- The fixed axle on which an undriven front wheel of a field robot turns.
- Positions run outward from the kingpin axis at 0.
- Steering knuckle: 30 mm thick, from -15 to 15, with a reamed 20 mm bore. The axle must be clamped in it without play.
- Wheel bearings: two sealed ball bearings, 17 mm bore and 12 mm wide, at 31 to 43 and 73 to 85, with a spacer between them. Their inner rings are 24.4 mm outside and must be clamped.
- Wheel: its middle plane lies at 70.
- Loads: 1.25 kN upward in a bump, together with a side force of 250 N at the ground, 203 mm below the axle.
- Outdoors, wet, with occasional washing.
- 40 a year.

The critical section is the bearing seat at its inner shoulder, only 17 mm thick. The bump bends it with 1.25 kN x 39 mm = 49 N m and the side force with 250 N x 203 mm = 51 N m. Together that is 100 N m on 482 mm³, about 207 MPa before the notch at the shoulder. Plain carbon steel would leave little for that notch, so I use 42CrMo4. If the corner between seat and shoulder were sharp, a crack could start there. So that corner has a 0.5 mm radius, which still clears the 0.6 mm corner of the bearing's ring. The notch then raises the stress about 2.2 times, to 455 MPa, against a yield point of about 750 MPa for this steel, quenched and tempered.

Everything is round, so the axle is turned from both ends. A 27 mm collar bears on the knuckle's outer face, and an M16 x 1.5 thread at the inner end pulls it tight. The 20.03 mm seat is a press fit in the bore. A sharp leading edge would scrape the bore on its way in, so that edge, at -13, has a 0.5 mm chamfer.

Beyond the collar a 23 mm step backs the first inner ring. It stays below 24.4 mm, so it touches nothing that turns. The outer end has the same M16 x 1.5 thread, and its nut clamps both rings and the spacer.

The part in build123d (millimetres):

```python
"""Stub axle."""

import math
from build123d import *

ON_FLOOR = (Align.CENTER, Align.CENTER, Align.MIN)
PITCH = {3: 0.5, 4: 0.7, 5: 0.8, 6: 1, 8: 1.25, 10: 1.5, 12: 1.75}


def tan(degrees):
    return math.tan(math.radians(degrees))


def core_of(m):
    """The tap drill of a coarse thread."""
    return round(m - PITCH[m] + 0.01, 1)


def drill_of(bore):
    return core_of(bore.d) if bore.thread else bore.d - (0.5 if bore.d > 13 else 0.2) * bool(bore.reamed)


def is_blind(bore):
    return 0 < (bore.thread or bore.reamed) < bore.depth


FRONT_TRACK = 640
KINGPIN_X = 250
WHEEL_OFFSET = FRONT_TRACK / 2 - KINGPIN_X
KNUCKLE = 30
B6203 = (17, 40, 12, 24.4)
SHAFT_M = 16
RELIEF_DROP = 2.4
RELIEF_D = SHAFT_M - RELIEF_DROP
FRONT_HUB = (-39, 15)


def chamfered(points):
    """A lathe profile of (diameter, z) or (diameter, z, chamfer) as the (radius, z) of its corners."""
    plain, out = [Vector(p[0] / 2, p[1]) for p in points], []
    for k, point in enumerate(points):
        here, beside = plain[k], (plain[k - 1], plain[(k + 1) % len(plain)])
        out += [here + (other - here).normalized() * point[2] for other in beside] if len(point) > 2 else [here]
    return [(p.X, p.Y) for p in out]


def turned(points):
    with BuildSketch(Plane.XZ) as section:
        Polygon(*chamfered(points), align=None)
    return section.sketch


def drill(bores):
    """Cuts holes into the part that is being built."""
    for bore in bores:
        with Locations(Plane(bore.at, z_dir=bore.along)):
            Cylinder(bore.d / 2, bore.thread or bore.reamed or bore.depth, align=ON_FLOOR, mode=Mode.SUBTRACT)
            if is_blind(bore):
                core = drill_of(bore) / 2
                Cylinder(core, bore.depth, align=ON_FLOOR, mode=Mode.SUBTRACT)
                with Locations((0, 0, bore.depth)):
                    Cone(core, 0, core * tan(20), align=ON_FLOOR, mode=Mode.SUBTRACT)


STUB_SEAT, STUB_END = WHEEL_OFFSET + FRONT_HUB[0], WHEEL_OFFSET + FRONT_HUB[1]
STUB_AXLE = [(0, -27), (16, -27, 1), (16, -16), (RELIEF_D, -16), (RELIEF_D, -13), (20.03, -13, 0.5), (20.03, KNUCKLE / 2), (27, KNUCKLE / 2), (27, STUB_SEAT - 4, 0.5), (23, STUB_SEAT - 4),
             (23, STUB_SEAT, 0.3), (B6203[0] + 0.01, STUB_SEAT), (B6203[0] + 0.01, STUB_END - 2, 0.4), (RELIEF_D, STUB_END - 2), (RELIEF_D, STUB_END + 1),
             (16, STUB_END + 1), (16, STUB_END + 23, 1), (0, STUB_END + 23)]
profile = STUB_AXLE
bores = ()

with BuildPart() as piece:
    revolve(turned(profile), Axis.Z)
    seat_corner = piece.edges().filter_by(GeomType.CIRCLE).filter_by(lambda edge: abs(edge.radius - B6203[0] / 2) < 0.1).sort_by(Axis.Z)[0]
    fillet(seat_corner, 0.5)  # clears the 0.6 corner of the bearing's ring
    drill(bores)

result = piece.part
```
